- The moving end of an energy chain must follow a robot carriage. This arm reaches from a post on the carriage out over the chain.
- Datum: the post's axis. The post is a 50 mm square tube with a flat top.
- The chain's end link hangs under the arm, its seat level with the post's top. It is 180 mm wide, centred 332 mm from the post.
- Two M6 screws come up through the link, 262 and 402 mm from the post.
- Pull along the track, across the arm: 250 N either way, plus about 100 N of chain weight.
- 40 a year, in coolant mist.

Post top and chain seat are level, so a straight arm with a flat underside serves both. I use S235 box section, 50×50×6 mm, which matches the post and resists bending both ways as well as twist.

The tube is 453 mm long, and 459 mm over its caps. One end passes the post by 8 mm, which leaves room for a weld; the other ends 18 mm beyond the far screw.

Stress is no issue: at the post's near side 250×307 = 77 N m, and 77,000/12,500 ≈ 6 MPa, and the chain's weight adds about 2.5 MPa. The wall is set by the thread. Six millimetres give M6 six turns, so the chain screws straight into the lower face, with no nuts inside a closed tube.

The piece is sawn, tapped in a jig, capped, welded and painted.

Each end has a steel cap, 48×48×3 mm with corners of 8 mm radius, welded all round. Paint doesn't reach far into an open tube: coolant mist would settle on bare steel and rust the threads from behind. The caps go on after tapping, once the chips are out; the chain's screws, set in thread lock, close the two threads.

The model, in CadQuery:

```python
"""Tow arm. It lies along y with its chain end toward +y, and the origin is the middle of the tube: the post's axis is at y = -193.5, the post's top at z = -25.

TRAY_X and TOW_X count across the track from its middle line; there the post's axis is at -248.
"""

import cadquery as cq

TRAY_X = (-678, -482)
CHAIN_X = sum(TRAY_X) / 2
CHAIN_END_HOLES = [s * 70 for s in (-1, 1)]

TOW_X = (-668, -215)
TOW_ARM = (50, 50, 6, 9, TOW_X[1] - TOW_X[0])
TOW_CAP_T = 3
TOW_TAPS = [(0, sum(TOW_X) / 2 - CHAIN_X - y) for y in CHAIN_END_HOLES]
TOW_TAP_D = 6


def rounded_bar(w, h, r, length):
    """A bar along y, centred on the origin, with its long edges rounded."""
    return cq.Workplane("XY").box(w, length, h).edges("|Y").fillet(r)


def make_tow_arm():
    """The tube, with a cap on each end against coolant mist; the caps' edges stand 1 inside the tube's, for the weld."""
    w, h, wall, r, length = TOW_ARM
    taps = (
        cq.Workplane("XY", origin=(0, 0, -h / 2))
        .pushPoints(TOW_TAPS)
        .circle(TOW_TAP_D / 2)
        .extrude(2 * wall)
    )
    return (
        rounded_bar(w, h, r, length)
        .union(rounded_bar(w - 2, h - 2, r - 1, length + 2 * TOW_CAP_T))
        .cut(rounded_bar(w - 2 * wall, h - 2 * wall, r - wall, length))
        .cut(taps)
    )


result = make_tow_arm()
```
